Requirements for the outer side of a small biped's left shin, one a year:
- It links the knee servo's horn to the ankle servo's horn and carries 2.0 N m from either. The robot falls and lands hard.
- Datum: the knee axis; y to the rear, z up. The ankle axis is at y 67.5, z -39.
- Both horns sit on the outside: hub 7.8 mm, four M2 screws on a 10 mm square. The screws of each go into a tapped ring on the inside, 19 mm across and 16.6 mm over its flats.
- A cross bar meets the inside with M2 threads at y ±4, z -31.8.
- A brace meets the inside with M2 threads at y 7.5, 24.5 and 50, z -40.9.
- The knee servo's lead comes out through the plate at y 1, z -20, and must be held there. Its plug measures 7.8 x 2.4 mm.
- Two more leads run fore and aft on the outside, tied near y 46, z -32.
- The foot's bracket rolls in under the lower edge near the ankle.

Both horns and both cross pieces meet one plane, so the shin's side is a plate: 1.21 mm 5052, laser-cut, with a single bend.

The ankle lies well behind the knee, which makes the plate an L. It goes down from the knee and then back. The inner corner of the L is rounded at 14 mm, since a sharp one would gather stress. The weakest section is at the brace's screw at y 50, where the plate is about 18 mm deep; even without the brace, 2.0 N m gives about 43 MPa there.

The front edge is free and takes knocks, so it is folded inward by 4.3 mm. The outside of this bend stays plain, to keep the sheet's full 1.21 mm: a row of blind holes 0.87 mm deep would leave only 0.34 mm of metal under their points and serve no need. The lower edge gets its support from the brace and needs no fold.

The plug is 8.2 mm across its corners, so the lead's hole is 9 mm: the plug passes, and a split grommet then fills the hole and grips the lead. Two slots near the ankle take a tie for the other two leads.

The part in CadQuery (millimetres):

```python
"""Outer shin plate left."""

import math
import cadquery as cq

T = 1.21  # the stock nearest to 1.2
BEND_R = T
BEND = T + BEND_R  # from an outer corner to where the wall is flat
LIP = 4.3  # stiffening flanges
CORNER = 1  # radius of free corners
M2_CLEAR = 2.4
HORN_CHEEK = 42.9
HUB_HOLE = 8
HORN_SQUARE = 10
HORN_HOLES = [(x * HORN_SQUARE / 2, y * HORN_SQUARE / 2) for x in (-1, 1) for y in (-1, 1)]
END_R = 11  # round end of a link
SHIN = 78
PITCH_X = -15
LEG_OUT = PITCH_X + HORN_CHEEK
SHIN_SET = 60
SHIN_ANKLE = (SHIN * math.sin(math.radians(SHIN_SET)), -SHIN * math.cos(math.radians(SHIN_SET)))
SHIN_LOW, SHIN_LIP_TOP, SHIN_CROOK, SHIN_CROOK_R = -44, 6, -22, 14
SHIN_LEAD_HOLE, SHIN_HOLES = ((1, -20), 9), [((16, -32), 11), ((32, -33), 10)]
SHIN_TIE = (46, -32.5)  # the outer plate has a tie where the inner has a hole
BAR_Z = -38.5
STAY_T = 4.76
STAY_SCREWS = [(y, BAR_Z - STAY_T / 2) for y in (7.5, 24.5, 50)]  # the brace's screws
BAR_SCREWS = [(y, BAR_Z + 6.7) for y in (-4, 4)]
TIE_BAR = 4
TIE_SLOT = (3.2, 1.6)


def sized(d, centres):
    return [(centre, d) for centre in centres]


def horn_seat(at=(0, 0)):
    """The hub's hole and the four screw holes of a horn."""
    return [(at, HUB_HOLE), *sized(M2_CLEAR, [(at[0] + u, at[1] + v) for u, v in HORN_HOLES])]


face = LEG_OUT + T
plane = cq.Plane.named("YZ", origin=(face - T, 0, 0))
front, (ankle_y, ankle_z) = BEND - END_R, SHIN_ANKLE

knee_top = math.sqrt(END_R**2 - front**2)
heel_y = ankle_y - math.sqrt(END_R**2 - (ankle_z - SHIN_LOW) ** 2)  # the foot bracket rolls in under this edge
ankle_top = (
    ankle_y + END_R * math.cos(math.radians(85)),
    ankle_z + END_R * math.sin(math.radians(85)),
)
plate = (
    cq.Workplane(plane)
    .moveTo(END_R, 0)
    .threePointArc((0, END_R), (front, knee_top))
    .lineTo(front, SHIN_LOW)
    .lineTo(heel_y, SHIN_LOW)
    .threePointArc((ankle_y + END_R, ankle_z), ankle_top)
    .lineTo(END_R, SHIN_CROOK)
    .close()
    .extrude(T)
    .edges(cq.selectors.NearestToPointSelector((face - T / 2, END_R, SHIN_CROOK)))
    .fillet(SHIN_CROOK_R)
)

holes = horn_seat() + horn_seat(SHIN_ANKLE) + [SHIN_LEAD_HOLE, *SHIN_HOLES] + sized(M2_CLEAR, BAR_SCREWS + STAY_SCREWS)
for centre, d in holes:
    plate = plate.cut(cq.Workplane(plane).center(*centre).circle(d / 2).extrude(T))

# two slots for a tie round leads that run along the plate
for side in (-1, 1):
    slot = (
        cq.Workplane(plane)
        .center(SHIN_TIE[0], SHIN_TIE[1] + side * (TIE_BAR + TIE_SLOT[1]) / 2)
        .rect(*TIE_SLOT)
        .extrude(T)
        .edges("|X")
        .fillet(0.3)
    )
    plate = plate.cut(slot)

# the front edge's bend and flange
bend_x, slant = face - BEND, math.sqrt(0.5)
lip = (
    cq.Workplane("XY", origin=(0, 0, SHIN_LOW))
    .moveTo(face, front)
    .threePointArc((bend_x + BEND * slant, front - BEND * slant), (bend_x, -END_R))
    .lineTo(face - LIP, -END_R)
    .lineTo(face - LIP, -END_R + T)
    .lineTo(bend_x, -END_R + T)
    .threePointArc((bend_x + BEND_R * slant, front - BEND_R * slant), (face - T, front))
    .close()
    .extrude(SHIN_LIP_TOP - SHIN_LOW)
    .edges("|Y")
    .edges("<X")
    .fillet(CORNER)
)

result = plate.union(lip)
```
